Two of these let a small needle guide rise 38 mm against springs under a sampling head, and stop it on the way down; heights are from the guide's underside at rest. The rod stands in a 4 mm hole of the guide, whose floor is at 3 mm and which an M2 × 8 countersunk screw enters from below, slides in a 4 mm reamed bore from 47 to 64 mm, and hangs there by a DIN 6799 clip of size 3.2, 0.6 mm thick, on which a spring of 4.2 mm bore stands and presses with 2 to 7 N. The spring ends at 138 mm in a seat that begins at 110 mm and has a 4.2 mm hole above the spring, and a bearing block begins at 153.7 mm; 300 rods a year.

Three things slide along this rod: the bore, the spring and the seat's hole. One diameter serves them all. At 3.9 mm it has 0.1 mm of play in the reamed bore and passes through the 4.2 mm spring. Drawn 303 bar, ordered in that size, comes straight and smooth, so I saw it to 109 mm and turn only the ends and the groove.

The lower end stands on the hole's floor and is tapped M2 to 5.8 mm; the screw reaches 5 mm into it. The groove is 3.2 mm across and 0.7 mm wide, so the 0.6 mm clip drops in freely and lies on top of the bore at 64 mm. The clip is meant for shafts from 4 mm up, but the 0.35 mm of shoulder left here is ample for 7 N. There it is both the guide's lower stop and the spring's footing.

The top is at 112 mm, already 2 mm inside the seat, so no free length of spring can buckle. At full stroke it reaches 150 mm, through the seat's hole and 3.7 mm short of the bearing block. Its chamfer helps it to find that hole.

The part in build123d (millimetres):

```python
"""Guide rod. Drawn bar; its E-clip rests on the tool base, and the end above it guides the spring."""

import math
from typing import NamedTuple
from build123d import *

X, Y, Z = Vector(1, 0, 0), Vector(0, 1, 0), Vector(0, 0, 1)
CUT = Mode.SUBTRACT


def frame(origin, x=X, z=Z):
    return Location(Plane(origin, x_dir=x, z_dir=z))


def facing(origin, z):
    return Location(Plane(origin, z_dir=z))


def about(middle, size):
    return middle - size / 2, middle + size / 2


def grid(us, vs):
    return [(u, v) for u in us for v in vs]


def both(size):
    return -size, size


PITCH = {2: 0.4, 2.5: 0.45, 3: 0.5, 4: 0.7, 5: 0.8, 6: 1}
CLEARANCE = {2: 2.4, 2.5: 2.9, 2.9: 3.3, 3: 3.4, 4: 4.5, 5: 5.5}
COUNTERBORE = {2: 4.4, 2.5: 5, 2.9: 6.5, 3: 6.2, 4: 8, 5: 9.5}
CLINCH_HOLE = {3: 4.2, 4: 5.4}
STANDARD = {"Cap screw": "ISO4762 M", "Button screw": "ISO7380 M", "Countersunk screw": "ISO10642 M", "Set screw": "ISO4026 M", "Tapping screw": "TAPPING "}
CAP, BUTTON, SUNK, SET, TAPPING = STANDARD
PULLEY_MIDDLE = 11.5
BLOCK_T = 12
BLOCK_NOSE = 21
PULLEY_GAP = 1
BELT_BEHIND = -BLOCK_T - PULLEY_GAP - PULLEY_MIDDLE  # the long belt's plane on Y and Z
CLAMP_FACE = 7.5
RAIL_12 = dict(w=12, h=8, pitch=25, screw=3, head=6, sink=4.5, top=13, block_w=27, block_l=34.7, along=15, across=20, deep=3.5)
RAIL_7 = dict(w=7, h=4.8, pitch=15, screw=2, head=4.2, sink=2.3, top=8, block_w=17, block_l=22.5, along=8, across=12, deep=2.5)
Z_STRAP, Z_STRAP_HOLES = (10, 28, 4.5), both(11)
TRAVEL = {"X": (-260, 475), "Y": (-253, 2), "Z": (-330, 70), "plunger": (0, 64)}
SPINE_Y = (-36, 43)
SPINE_BACK = 3
Z_GEAR = frame((4, SPINE_Y[1] - SPINE_BACK - BLOCK_NOSE, 512), -Y, X)
Z_BELT = Z_GEAR.position.X + BELT_BEHIND
Z_BAND_X = 39.5
Z_BAND_BACK = SPINE_Y[1] - SPINE_BACK
Z_BAND_FIXED = 285
HEAD_Z = 110
SLIDE_X = (-13, 32)
SLIDE_Y = (15, 23)
EAR_Z = about(309, Z_STRAP[0])
CORD_Y = 16.5
CORD_CLIPS = [frame((x, CORD_Y, z), Y, X) for x, z in ((-SLIDE_X[0], 74), (-SLIDE_X[0], 125), (-SLIDE_X[0], 176), (SLIDE_X[1], 226), (SLIDE_X[1], 270))]  # on the slide's right edge
Z_CLAMP_AT = frame((Z_BELT, Z_GEAR.position.Y, 262), -Z, X)
TOOL_Z = (47, 64)
TOOL_PINS = [(x, -5) for x in both(15)]
ROD_X = 8.5
ROD_Y = 10.5
ROD_D = 4
ROD_TOP = 112
CLIP_T = 0.6
GUIDE_TRAVEL = 38
ROD_PLAY, ROD_CLIP_D, ROD_GROOVE = 0.1, 3.2, (TOOL_Z[1] - 0.05, TOOL_Z[1] + CLIP_T + 0.05)  # DIN 6799
SEAT_Z = (110, 146)
SPRING_Z = (TOOL_Z[1] + CLIP_T, 138)
PLUNGER_TOP = 161
LEAD_X = 17
PLUNGER_RAIL_AT, PLUNGER_RAIL_L, PLUNGER_BLOCK = frame((0, SLIDE_Y[0], 198), Z, -Y), 96, -33
LEAD_BRACKET_Z = (260, 268)


def outline(points):
    """A face through corners (u, v), or (u, v, radius) where they are rounded."""
    corners = []
    for before, here, after in zip(points[-1:] + points[:-1], points, points[1:] + points[:1]):
        p, radius = Vector(*here[:2]), here[2] if len(here) > 2 else 0
        back, on = (Vector(*before[:2]) - p).normalized(), (Vector(*after[:2]) - p).normalized()
        half = math.radians(back.get_angle(on)) / 2
        reach, rise = radius / math.tan(half), radius / math.sin(half) - radius
        corners.append((p + back * reach, p + (back + on).normalized() * rise, p + on * reach) if radius else (p, None, p))
    edges = []
    for (start, middle, end), following in zip(corners, corners[1:] + corners[:1]):
        if middle is not None:
            edges.append(Edge.make_three_point_arc(start, middle, end))
        if (following[0] - end).length > 1e-6:
            edges.append(Edge.make_line(end, following[0]))
    return Face(Wire(edges))


def oblong(u, v, r=0):
    return [(u[0], v[0], r), (u[1], v[0], r), (u[1], v[1], r), (u[0], v[1], r)]


def turn(profile, places=((0, 0, 0),), way=Z, mode=Mode.ADD):
    """Revolves an outline of (radius, height) about the given way, at each place."""
    solid = Solid.revolve(Plane.XZ * outline(profile), 360, Axis.Z)
    add([solid.moved(facing(place, way)) for place in places], mode=mode)


def drill(places, way, d, depth, lead_in=0.0):
    r = d / 2
    mouth = [(r + lead_in, 0), (r, lead_in)] if lead_in else [(r, 0)]
    turn([(0, 0), *mouth, (r, depth), (0, depth)], places, way, CUT)


def tap(places, way, d, depth, pitch=None):
    """A blind tapped hole: the thread, and the drilled core beyond it."""
    pitch = pitch or PITCH[d]
    core, end = round(d - pitch, 1) / 2, depth + 1.6 * pitch
    turn([(0, 0), (d / 2, 0), (d / 2, depth), (core, depth), (core, end), (0, end + 0.36 * core)], places, way, CUT)


class Screws(NamedTuple):
    """A pattern of like screws: where their heads bear, the way they are driven, and how much they clamp before the thread starts."""

    kind: str
    d: float
    length: float
    places: list
    way: Vector
    grip: float

    def at(self, depth):
        return [Vector(place) + self.way * depth for place in self.places]

    def moved(self, location):
        return self._replace(places=[(location * Pos(place)).position for place in self.places], way=turned_by(location, self.way))

    def clear(self, sunk=0.0, depth=None):
        """Cuts the clearance holes, with their countersinks, or with counterbores so deep."""
        r, depth = CLEARANCE[self.d] / 2, depth or self.grip
        if self.kind == SUNK:
            head = [(0, 0), (1.13 * self.d, 0), (r, 1.13 * self.d - r)]
        elif sunk:
            head = [(0, -sunk), (COUNTERBORE[self.d] / 2, -sunk), (COUNTERBORE[self.d] / 2, 0), (r, 0)]
        else:
            head = [(0, 0), (r, 0)]
        turn([*head, (r, depth), (0, depth)], self.places, self.way, CUT)

    def tap(self, through=0.0):
        """Cuts the threads: blind, or through a wall so thick."""
        if through:
            drill(self.at(self.grip), self.way, self.d, through)
        else:
            tap(self.at(self.grip), self.way, self.d, self.length - self.grip + 1.5 * PITCH[self.d])

    def clinch(self, t):
        drill(self.at(self.grip), self.way, CLINCH_HOLE[self.d], t)

    def threads(self, depth):
        """These threads as a bought part lists them."""
        return [thread(self.d, PITCH[self.d], a, b) for a, b in zip(self.at(self.grip), self.at(self.grip + depth))]


def turned_by(location, way):
    return (location * Pos(way)).position - location.position


def listed(vector):
    return [round(v, 4) for v in Vector(vector)]


def thread(d, pitch, start, end, male=False):
    return {"male": male, "d": d, "pitch": pitch, "from": listed(start), "to": listed(end)}


def rail_holes(rail, length):
    count = int((length - 0.8 * rail["w"]) // rail["pitch"]) + 1
    return [rail["pitch"] * (k - (count - 1) / 2) for k in range(count)]


def rail_screws(rail, length):
    grip = rail["h"] - rail["sink"]
    return Screws(CAP, rail["screw"], 8 if rail is RAIL_12 else 6, [(x, 0, grip) for x in rail_holes(rail, length)], -Z, grip)


def block_screws(rail, blocks, length):
    grip = length - rail["deep"] + 0.5
    holes = [(block + x, y) for block in blocks for x, y in grid(about(0, rail["along"]), about(0, rail["across"]))]
    return Screws(CAP, rail["screw"], length, [(x, y, rail["top"] + grip) for x, y in holes], -Z, grip)


def z_strap_screws(kind, length, wall):
    return Screws(kind, 3, length, [(0, y, -wall) for y in Z_STRAP_HOLES], Z, wall)


CLAMP_SCREWS = Screws(CAP, 3, 12, [(x, 0, -0.2) for x in both(5.5)], Z, CLAMP_FACE + 0.2)
Z_BAND_STRAPS = frame((Z_BAND_X, Z_BAND_BACK, Z_BAND_FIXED), Z, -Y), frame((Z_BAND_X, SLIDE_Y[0], sum(EAR_Z) / 2), Z, -Y)  # on the spine, and on the slide
Z_STRAP_SCREWS = [z_strap_screws(*screw).moved(place) for screw, place in zip(((SUNK, 8, SPINE_BACK), (CAP, 12, SLIDE_Y[1] - SLIDE_Y[0])), Z_BAND_STRAPS)]
CORD_CLIP_SCREW = Screws(CAP, 2, 6, [(3.5, 0, 2.4)], -Z, 2.4)
TOOL_SCREWS, SEAT_SCREWS = (Screws(CAP, 3, 12, [(x, SLIDE_Y[1] - 3.5, z) for x in both(3.7)], -Y, 4.5) for z in (sum(TOOL_Z) / 2, SEAT_Z[1] - 3.5))
ROD_SCREWS = Screws(SUNK, 2, 8, [(x, ROD_Y, 0) for x in both(ROD_X)], Z, 3)
PLUNGER_BLOCK_SCREWS = block_screws(RAIL_7, [PLUNGER_BLOCK], 12).moved(PLUNGER_RAIL_AT)


def rod_places(z):
    return [(x, ROD_Y, z) for x in both(ROD_X)]


def guide(bench, piece, rail, length, blocks, body, way=Z, travel=45):
    """A rail with its blocks, screwed down in every hole; the blocks are pushed along to clear the holes under them."""
    block, screws = "Guide block" if rail is RAIL_12 else "Plunger guide block", rail_screws(rail, length)
    names = bench.step([bench.copy(piece), *(bench.copy(block, Pos(x, 0, 0), body) for x in blocks)], way, travel)
    covered = [p for p in screws.places if any(abs(p[0] - x) < (rail["block_l"] + rail["head"]) / 2 for x in blocks)]
    bench.screw(screws._replace(places=[p for p in screws.places if p not in covered]))
    bench.screw(screws._replace(places=covered))
    bench.steps[-1]["aside"] = dict.fromkeys(names[1:], listed(turned_by(bench.origin, X * math.copysign(3 * rail["block_l"], -blocks[0]))))


def head(tower):
    """Slide and needle guide; the plunger's motor and the syringe tool follow once the slide is on its blocks."""
    unit = tower.aside("head", Pos(0, 0, HEAD_Z), "slide")
    unit.put("Z slide")
    unit.clamp = unit.put("Belt clamp", Z_CLAMP_AT, -X)
    unit.screw(CLAMP_SCREWS.moved(Z_CLAMP_AT))
    unit.put("Z band strap", Z_BAND_STRAPS[1], -Y)
    unit.screw(Z_STRAP_SCREWS[1])
    for place in CORD_CLIPS:
        unit.at(place).put("Cord clip", travel=10)
        unit.screw(CORD_CLIP_SCREW.moved(place))
    base = unit.aside("tool base")
    base.put_all("Flag pin", [Pos(x, y, TOOL_Z[0]) for x, y in TOOL_PINS], join=(base.put("Tool base"), "press"))
    base.put_all("Guide rod", [Pos(p) for p in rod_places(0)], -Z, 70, "needle guide")
    base.put_all("E-clip", [frame(p, -Y) for p in rod_places(TOOL_Z[1])], Y, 10, "needle guide")
    foot = base.aside("needle guide", body="needle guide")
    foot.put("Vial magnet", way=-Z, join=(foot.put("Needle guide"), "glue"))
    base.bring(foot, -Z)
    base.screw(ROD_SCREWS, "needle guide")
    unit.bring(base, -Y)
    unit.screw(TOOL_SCREWS)
    unit.put_all("Guide spring", [Pos(p) for p in rod_places(SPRING_Z[0])], travel=240)
    unit.put("Spring seat", travel=200)
    unit.screw(SEAT_SCREWS)
    guide(unit.at(PLUNGER_RAIL_AT), "Plunger rail", RAIL_7, PLUNGER_RAIL_L, [PLUNGER_BLOCK], "plunger")
    unit.put("Plunger carriage", way=-Y, body="plunger")
    unit.screw(PLUNGER_BLOCK_SCREWS, "plunger")
    unit.joint("plunger", "slide", "slide", (0, 0, PLUNGER_TOP), range=TRAVEL["plunger"])
    unit.joint("needle guide", "slide", "slide", (0, ROD_Y, TOOL_Z[0]), range=(0, GUIDE_TRAVEL), holds_by="load")
    unit.joint("plunger motor", "hinge", "slide", (LEAD_X, 0, LEAD_BRACKET_Z[1]))
    return unit


r, low = (ROD_D - ROD_PLAY) / 2, ROD_SCREWS.grip
with BuildPart() as rod:
    turn([(0, low), (r - 0.3, low), (r, low + 0.3), (r, ROD_TOP - 0.5), (r - 0.5, ROD_TOP), (0, ROD_TOP)])
    turn(oblong((ROD_CLIP_D / 2, r), ROD_GROOVE), mode=CUT)
    tap([(0, 0, low)], Z, 2, 5.8)

result = rod.part
```
